In the base of a service robot, a 4 kg battery hangs through an opening in a steel plate. This part closes it from above and carries circuit boards. Measure from the middle of the opening (x across, y along) and from the plate's upper face.

- Battery: 140 mm in x, 220 mm in y, its top 37 mm above the plate. Its plug leaves on one long side, at y = 85.
- A 3 mm foam pad on the battery should be squeezed to 2 mm.
- M5 threads in the plate: x = ±28, y = ±126.
- Nuts of 8.7 mm diameter stand on the plate at x = ±55, y = ±126.
- Two boards with hole patterns of 56 × 106 mm, centred at x = ±35, y = 48; one of 110 × 60 mm at x = 0, y = −60.
- The battery rests on it when the robot lies upside down.
- 2,000 a year.

The part has to bridge the battery, stand on the plate at both ends and leave the plug free. That makes it a hat-shaped strap with open sides. It is 2 mm steel, laser-cut with all its holes, bent four times and zinc plated, with no tool to pay for.

The strap is as wide as the battery, 140 mm. Its end walls stand 0.5 mm off the battery and keep it from sliding. The underside lies 39 mm above the plate, which squeezes the foam to 2 mm.

The feet have 5.5 mm holes for the screws and 11 mm holes that clear the neighbouring nuts. Twelve 4.2 mm holes in the crown take pressed-in standoffs for the three boards.

Upside down, 40 N in the middle of the 221 mm span gives 2.2 N m, or about 27 MPa across the row of four holes near the middle.

The part in FreeCAD (millimetres):

```python
"""Battery lid. z counts from the floor under the robot; the plate's upper face lies at z = 73."""

import FreeCAD as App
import Part
from FreeCAD import Vector

CLEAR = {3: 3.4, 4: 4.5, 5: 5.5, 6: 6.6}  # ISO 273 medium
STANDOFF_HOLE = 4.2
ACCESS = 11
PLATE_Z = 70
PLATE_T = 3
SHEET_T = 2
FLOOR_Z = PLATE_Z + PLATE_T
BATTERY_W = 140
BATTERY_L = 220
BATTERY_H = 78
BATTERY_Z = 32
PAD_GAP = 2
BATTERY_ROOM = 0.5
TRAY_END = 135
TRAY_SCREWS, LID_SCREWS = ([(s * x, y) for s in (-1, 1) for y in (-126, 126)] for x in (55, 28))
LID_Z = BATTERY_Z + BATTERY_H + PAD_GAP + SHEET_T
BOARD_EDGE = 5
BOARDS = {"Power board": ((176, 76), [(0, 176, PLATE_Z)]),  # size; middle and underside of the sheet that carries each copy
          "Motor driver": ((66, 116), [(-35, 48, LID_Z - SHEET_T), (35, 48, LID_Z - SHEET_T)]),
          "Controller board": ((120, 70), [(0, -60, LID_Z - SHEET_T)])}
SIDES = (-1, 1)


def corners(across, along, centre=(0, 0)):
    return [(centre[0] + i * across / 2, centre[1] + j * along / 2) for i in SIDES for j in SIDES]


def board_holes(size, centre=(0, 0)):
    return corners(size[0] - 2 * BOARD_EDGE, size[1] - 2 * BOARD_EDGE, centre)


def both_sides(half):
    return half + [(-p[0], *p[1:]) for p in half[::-1]]


def holes(shape, z, points, diameter, depth):
    """Holes that reach depth to both sides of the level z."""
    return shape.cut([Part.makeCylinder(diameter / 2, 2 * depth, Vector(x, y, z - depth)) for x, y in points])


def round_bends(shape, points, radius):
    """Fillet the edges that run along x through these (y, z) points."""
    middles = [Vector(0, y, z) for y, z in points]
    edges = [e for e in shape.Edges if any(e.CenterOfMass.distanceToPoint(m) < 1e-3 for m in middles)]
    return shape.makeFillet(radius, edges)


def carried_holes(*boards):
    return [p for name in boards for at in BOARDS[name][1] for p in board_holes(BOARDS[name][0], at)]


def hat(half, crown, foot, end, width, t=SHEET_T):
    """A sheet bent along this middle line, with an inner radius of one thickness."""
    h = t / 2
    under = both_sides([(end, foot - h), (half - h, foot - h), (half - h, crown - h)])
    over = both_sides([(end, foot + h), (half + h, foot + h), (half + h, crown + h)])
    points = [Vector(-width / 2, y, z) for y, z in under + over[::-1]]
    sheet = Part.Face(Part.makePolygon(points + points[:1])).extrude(Vector(width, 0, 0))
    sheet = round_bends(sheet, both_sides([(half + h, foot + h), (half - h, crown - h)]), t)
    return round_bends(sheet, both_sides([(half - h, foot - h), (half + h, crown + h)]), 2 * t)


def battery_strap(crown, foot, screws, nuts):
    """A hat-shaped strap with holes for its own screws, and wider ones round the nuts of the tray that carries the battery from below."""
    strap = hat((BATTERY_L + SHEET_T) / 2 + BATTERY_ROOM, crown - SHEET_T / 2, foot, TRAY_END, BATTERY_W)
    strap = holes(strap, foot, screws, CLEAR[5], SHEET_T)
    return holes(strap, foot, nuts, ACCESS, SHEET_T)


part = battery_strap(LID_Z, FLOOR_Z + SHEET_T / 2, LID_SCREWS, TRAY_SCREWS)
part = holes(part, LID_Z, carried_holes("Motor driver", "Controller board"), STANDOFF_HOLE, 5)

result = part
Part.show(result)
```
